When a drone lands, its two splayed legs try to slide apart. A cross brace low down holds them together, and this part fixes one end of that brace to a leg.

- The leg is a carbon tube of 16 mm outside diameter. It must not be drilled.
- The part rests on the skid fitting. Take that face as the datum.
- The brace ends in a flat tongue, 3 mm thick and rounded to 4.5 mm radius, with a 3.4 mm hole for an M3 screw. The hole's centre is 15.5 mm inboard of the leg's axis and 5 mm above the datum.
- The tongue lies in the plane of both legs, 18 degrees off square to this leg.
- Pull in the brace: about 12 N in a 2 g landing.
- Yearly need: 20, for use outdoors.

One screw can do two jobs here: hold the tongue and tighten the part on the leg. So the ring is split on its inboard side, and the split runs out between two lugs that take the tongue. The gap is 4 mm for a 3 mm tongue. That spare millimetre lets the ring close on the leg before the lugs meet the tongue.

The ring is 20 mm tall and 20.5 mm outside, a wall of 2.25 mm. The lugs are 3.5 mm thick and taper from near the ring's height down to the hole, which is low. The brace's pull is small, so grip on the tube decides more than strength.

It is printed solid in PETG with the bore upright. The layers then run round the tube, and tightening pulls along them instead of peeling them apart. Both ends of the bore have a lead-in.

The part in OpenSCAD (millimetres):

```openscad
// Brace collar.

$fn = 96;

LEG_D = 16;
LEAD_IN = 0.5;
CLAMP_D = 20.5;
TEE_TOP = 27;
COLLAR_H = 20;
EYE_IN = 15.5;
EYE_S = 32;
EYE_R = 4.5;
TONGUE_T = 3;
LUG_T = 3.5;
COLLAR_GAP = TONGUE_T + 1;  // room for the collar to close on the leg
LUG_W = COLLAR_GAP + 2 * LUG_T;
LUG_CHAMFER = 1.8;
eps = 0.01;

// The lead-in of a bore that runs down from z = 0.
module mouth(d) {
    translate([0, 0, -LEAD_IN - eps])
        cylinder(h = LEAD_IN + 2 * eps, r1 = d / 2 - eps, r2 = d / 2 + LEAD_IN + eps);
}

module lug() {
    root = [-6, COLLAR_H - 2];
    tip = [-EYE_IN - EYE_R, 8];
    slope = (root - tip) / norm(root - tip);

    rotate([90, 0, 0])
        linear_extrude(LUG_W, center = true)
            polygon([
                [root.x, 0],
                root,
                tip + LUG_CHAMFER * slope,
                tip - [0, LUG_CHAMFER],
                [tip.x, LUG_CHAMFER],
                [tip.x + LUG_CHAMFER, 0]
            ]);
}

eye = [-EYE_IN, EYE_S - TEE_TOP];

difference() {
    union() {
        cylinder(h = COLLAR_H, d = CLAMP_D);
        lug();
    }

    translate([0, 0, -1])
        cylinder(h = COLLAR_H + 2, d = LEG_D);
    rotate([180, 0, 0])
        mouth(LEG_D);
    translate([0, 0, COLLAR_H])
        mouth(LEG_D);

    translate([-EYE_IN - (EYE_IN + 4) / 2, -COLLAR_GAP / 2, -1])
        cube([EYE_IN + 4, COLLAR_GAP, COLLAR_H + 2]);

    translate([eye.x, 0, eye.y])
        rotate([90, 0, 0])
            cylinder(h = LUG_W + 2, d = 3.4, center = true);
}
```
